Behind the barrels of a toy gun, three ornaments whirl round with the shaft. This part joins them to it; we build 50,000 a year.

The shaft is a cross axle, 4.7 mm over its tips with arms 1.8 mm thick. Along it there are 8.2 mm between the bush behind and the disc in front.

The ornaments stand 120° apart. Each has a cross-shaped socket for the same axle section, pointing at the shaft. Measured from the shaft's centre, the socket's mouth is at 4.1 mm and its floor at 12 mm; the tube round it is 6.9 mm in diameter.

Each ornament weighs under 1 g, 16 mm out, at up to 470 rpm. A child pushes everything together by hand, and fingers will catch the ornaments now and then.

Spinning pulls at each ornament with only 0.001 × 0.016 × 49² = 0.04 N, so the grip of the sockets is enough. Fingers are the real load, and they bend the arms. Acetal gives and springs back.

The hub is a barrel 7.4 mm in diameter and 7.8 mm long, which leaves 0.4 mm of the room on the shaft. A cross hole runs through it and grips two of the axle's tips halfway through. Three stubs with the section of a cross axle grow out of it, in one piece, so there is no joint to work loose. Each stub starts 2.2 mm from the centre with a tapered end, and has its full width from 2.7 mm on, just inside the round barrel, whose surface is 2.86 mm out at the stub's side tips. From a start at 3 mm the barrel wouldn't quite cover the taper: a sharp notch on either side would leave the root about 4.0 mm wide instead of 4.7, and cost a quarter of its strength when a finger stops an ornament. The cross hole is cut afterwards and stays clear.

The stubs end 11.4 mm from the centre, 0.6 mm short of the sockets' floors. That leaves room for the stub of the injection gate and lets the ornaments go right home. All three stubs lie in one plane, so the mould parts through them and needs no slide.

The model, in build123d:

```python
"""Gun hub."""

import functools
import math
from build123d import *

PITCH = 8
HALF = PITCH / 2
PLAY = 0.2  # between neighbouring pieces, and of an axle in its hole
CLUTCH = 0.04  # interference of what is solid: studs, bars and axles; the system's moulds hold these faces to 0.01
DRAFT = 1
HOLE = 4.9
BEAM_W, BEAM_T = 7.4, 7.8
AXLE, AXLE_ARM, AXLE_PLAY, AXLE_LAND = HOLE - PLAY, 1.8, 0.04, 0.7
Z = Vector(0, 0, 1)


def tan(degrees):
    return math.tan(math.radians(degrees))


def polygon(corners):
    with BuildSketch() as outline:
        with BuildLine():
            Polyline(*corners, close=True)
        make_face()
    return outline.sketch


def drafted(sketch, height, angle=DRAFT, base=0):
    """A sketch raised from z = base (lowered, if the height is negative) with its walls leaning in."""
    with BuildPart() as block:
        extrude(sketch, abs(height), dir=Z)
        draft([f for f in block.faces() if abs(f.normal_at().Z) < 0.5], Plane.XY, angle)
    return Pos(0, 0, base) * (block.part if height > 0 else block.part.mirror(Plane.XY))


def prism(sketch, plane, start, end):
    """A sketch laid on a plane and drawn along its normal from start to end."""
    with BuildPart() as block:
        extrude(plane.offset(start) * sketch, end - start, dir=plane.z_dir)
    return block.part


def lathed(profile, axis=Axis.Z):
    """A round body from its half section: (radius, z) about Z, or (x, radius) about X."""
    with BuildPart() as round_body:
        with BuildSketch(Plane.XZ):
            add(polygon(profile))
        revolve(axis=axis)
    return round_body.part


def barrel(diameter=BEAM_W, length=BEAM_T):
    r, lean = diameter / 2, length / 2 * tan(DRAFT)
    return lathed([(0, -length / 2), (r - lean, -length / 2), (r, 0), (r - lean, length / 2), (0, length / 2)])


@functools.cache
def cross(across, arm):
    with BuildSketch() as section:
        Rectangle(across, arm)
        Rectangle(arm, across)
        Circle(across / 2, mode=Mode.INTERSECT)
        fillet([v for v in section.vertices() if math.hypot(v.X, v.Y) < arm], 0.3)
    return section.sketch


@functools.cache
def axle_socket(depth, land=3 * AXLE_LAND):
    """A cross hole from its floor at z = 0. It clears the axle, but for two lands that grip the tips on the y axis."""
    grip, ramp = (AXLE - CLUTCH) / 2, 0.9
    lands = polygon([(-grip, 0), (grip, 0), (grip, land), (grip + 0.2, land + ramp), (HALF, land + ramp), (HALF, PITCH + 1), (-HALF, PITCH + 1), (-HALF, land + ramp), (-grip - 0.2, land + ramp), (-grip, land)])
    with BuildPart() as hole:
        add(drafted(cross(AXLE + AXLE_PLAY, AXLE_ARM + AXLE_PLAY), depth + 0.02, -0.6))
        add(prism(lands, Plane.YZ, -HALF, HALF), mode=Mode.INTERSECT)
        with Locations((0, 0, depth)):
            add(lathed([(0, -1.3), (1.3, -1.3), (1.8, 0.02), (0, 0.02)]))  # lead-in
    return hole.part


@functools.cache
def axle_hole(length=BEAM_T):
    """A cross hole right through, along z about its middle."""
    with BuildPart() as hole:
        add(axle_socket(length / 2, AXLE_LAND))
        mirror(about=Plane.XY)
    return hole.part


def axle(length):
    """A cross axle along z about its middle, with a lead-in at both ends."""
    r, end = AXLE / 2, length / 2
    with BuildPart() as part:
        extrude(cross(AXLE, AXLE_ARM), end, both=True)
        add(lathed([(0, -end), (r - 0.5, -end), (r + 0.1, 0.6 - end), (r + 0.1, end - 0.6), (r - 0.5, end), (0, end)]), mode=Mode.INTERSECT)
    return part.part


with BuildPart() as part:
    add(barrel())
    with PolarLocations(6.8, 3):  # the arms end short of their sockets' floors, clear of the gate's stub; their inner lead-ins lie inside the barrel
        with Locations(Rot(0, 90, 0)):
            add(axle(PITCH + 1.2))
    add(axle_hole(), mode=Mode.SUBTRACT)

result = part.part
```
